Each drive bay in a server has a small key lock in its latch plate. You design the barrel; cam, washer, screw and key exist.

Measure from the seat in the latch plate. Ahead of the seat, the pocket for the head is 7.9 across and the plate's face is 2.7 away. Behind it, the bore is 6.16 at its narrowest and 5.3 long. A quarter-circle pocket beside the bore, 3.95 in radius and 3.2 deep, limits the turn to 90 degrees for a lug 1.6 wide.

A spring washer fills the next 0.7. Then comes the cam, 2.0 thick, with a 4.1 mm square hole, clamped by an M2.5 x 6 thread-forming screw. The key is a triangle, 4.5 wide and 3.8 high.

If someone pulls a locked latch with 25 N, the cam pulls the barrel backward with about 56 N. It is visible and handled. Quantity: 15,000 yearly.

Head, lug, shank, square and key socket in one small piece call for die casting. Zinc fills such detail, is strong enough for 56 N, and takes the chrome plating that a visible lock needs.

The head is 7.6 mm across and 3 mm long, so it stands 0.3 mm out of the plate. Its shoulder bears on the seat and carries the cam's pull. The shank is 6 mm, tapering to 5.8 mm for draft, and reaches 6 mm back to the cam.

The lug is 1.6 mm wide and stands 0.7 mm out of the shank. It stops the turn at both ends, so the cam needs no stop.

The 4 mm square is 1.9 mm long, 0.1 mm less than the cam, so the screw clamps the cam and not the barrel's end. A cored hole, 2.4 mm narrowing to 2.2 mm, takes the screw without tapping. It leaves only 0.8 mm of wall at the square's flats.

The triangular socket is 2.2 mm deep and larger than the key, so that plating can't jam it.

The part in CadQuery (millimetres):

```python
"""Lock. The barrel; z = 0 is the back of its head, the key enters from +z."""

import math

import cadquery as cq

LOCK_HEAD = 7.6
LOCK_SHANK = 6
LOCK_SQUARE = 4
LOCK_SEAT = 1.2
CAM_Y = 7.2
CAM_T = 2
LOCK_LUG = 3


def level(z):
    return cq.Workplane("XY", origin=(0, 0, z))


shank = CAM_Y - LOCK_SEAT
lock = (
    cq.Workplane("XZ")
    .polyline(
        [
            (0, -shank),
            (LOCK_SHANK / 2 - 0.1, -shank),
            (LOCK_SHANK / 2, 0),
            (LOCK_HEAD / 2, 0),
            (LOCK_HEAD / 2 - 0.1, 3),
            (0, 3),
        ]
    )
    .close()
    .revolve(360, (0, 0, 0), (0, 1, 0))
    .edges(">Z")
    .chamfer(0.3)
)

lug_length = LOCK_HEAD / 2 - 0.1
lug = level(0).center(0, -lug_length / 2).rect(1.6, lug_length).extrude(-LOCK_LUG, taper=1)
square = level(-shank).rect(LOCK_SQUARE, LOCK_SQUARE).extrude(0.1 - CAM_T, taper=1)
lock = lock.union(lug).union(square)

corners = [
    (3.3 * math.cos(math.radians(a)), 3.3 * math.sin(math.radians(a)))
    for a in (90, 210, 330)
]
socket = cq.Sketch().polygon(corners + corners[:1]).vertices().fillet(0.3)
lock = lock.cut(level(3).placeSketch(socket).extrude(-2.2, taper=3))

# cored for an M2.5 thread-forming screw, DIN 7500
core = cq.Solid.makeCone(1.19, 1.11, 6.8, pnt=cq.Vector(0, 0, 0.1 - shank - CAM_T))
lock = lock.cut(cq.Workplane(obj=core))

result = lock
```
